Both rear rotor pods of a delivery aircraft hang on this member, which crosses the body. The pod axes are 1,300 mm apart. Each pod has a 30 mm bore that can take the member to within 40 mm of its axis, and a vertical M3 bolt crosses it 84 mm from that axis. In the body, two blocks with 30 mm bores hold it 164 mm either side of the middle, each with an M4 bolt through the centre, its top tilted 25 degrees forward from upright. Each pod lifts with 63 N in hover and 188 N at most. Two 7 mm leads run from each pod to the body, and leave forward between the blocks. It flies in rain, and 100 are needed a year.

One tube from pod to pod keeps the bending of both sides in itself: the two moments meet in the middle, and the frame sees only the lift and, in a roll, the moments' difference. With 30 mm bores at every support, I take drawn 6061-T6 tube of 30 x 1.5 mm, sawn to 1,220 mm, drilled in a jig and painted.

At full thrust the moment at a block is 188 N x 486 mm = 91 N m. The 4.1 mm bolt hole there leaves about 775 mm³, so 118 MPa, against a yield near 275. In hover it is about 40 MPa.

The leads need 10 mm holes with grommets. I put them 45 and 95 mm from the middle on each side, in the front wall only and half way up, where vertical bending strains the tube least. The 27 mm bore takes two 7 mm leads beside the bolts.

The part in CadQuery (millimetres):

```python
"""Rear spar. One tube from pod to pod. The leads leave it where vertical bending strains it least, half way up its front wall."""

import cadquery as cq

REAR_SPAN = 1300
DECK_PITCH = 25
SIDES = (-1, 1)  # left, right
ARM_D = 30
ARM_WALL = 1.5
ARM_FROM = 40
SPAR_EXITS = (45, 95)
EXIT_HOLE = 10
SPAR_CLAMP_X = 164
CROSS_BOLT_X = 84

SPAR_END = REAR_SPAN / 2 - ARM_FROM
SPAR_HOLES = [(s * x, *hole) for s in SIDES for x, *hole in ((REAR_SPAN / 2 - CROSS_BOLT_X, 3.1, 0, True), (SPAR_CLAMP_X, 4.1, -DECK_PITCH, True),
                                                            *((x, EXIT_HOLE, -90, False) for x in SPAR_EXITS))]
start = -SPAR_END
end = SPAR_END
holes = SPAR_HOLES

tube = (
    cq.Workplane("YZ", origin=(start, 0, 0))
    .circle(ARM_D / 2)
    .circle(ARM_D / 2 - ARM_WALL)
    .extrude(end - start)
)
for x, d, angle, through in holes:
    rod = (
        cq.Workplane("XY", origin=(0, 0, -ARM_D if through else 0))
        .circle(d / 2)
        .extrude(2 * ARM_D if through else ARM_D)
        .rotate((0, 0, 0), (1, 0, 0), angle)
        .translate((x, 0, 0))
    )
    tube = tube.cut(rod)

result = tube
```
